The long place for a watch in a jewelry box is closed off by a low partition, and this is its core. The partition stands on a soft floor with its ends in two facing slots, each 3.3 mm wide and 30 mm high, 182 mm apart from back to back; cloth 0.5 mm thick covers both faces and the top. Two cross partitions of the same 30 mm height butt against one face, 30 mm either side of mid-length, and are glued there, while the other face stays clear. Jewelry may lean on it with up to 5 N in all, the room is dry, and 20,000 are needed a year.

A partition that stands free between its ends needs more stiffness than a lining stuck to a wall. I use 2 mm card: stiffness in bending goes with the cube of thickness, so it is eight times as stiff as 1 mm. With cloth on both faces it measures 3 mm and enters the 3.3 mm slots with 0.3 mm to spare.

The length is 181.7 mm, just under the 182 mm between the slot backs. The height is 28.5 mm, so that the cloth turning over the top brings the partition to 30 mm.

There are no notches. The cross partitions end at this face, so a plain rectangle does the job and keeps its full section along its length. The lower edge is glued to the floor, which helps it against leaning jewelry. It is cut on a steel-rule die.

The model, in OpenSCAD:

```openscad
// End divider card.

$fn = 96;

depth = 195;
wall = 6;
fit = 0.3;  // room for glue
in_d = depth - 2 * wall;
velvet = 0.5;
core = 2;
divider_h = 30;

length = in_d - fit - 2 * velvet;
fold_height = divider_h - core / 2 - velvet;

translate([-length / 2, -core / 2, 0])
    cube([length, core, fold_height]);
```
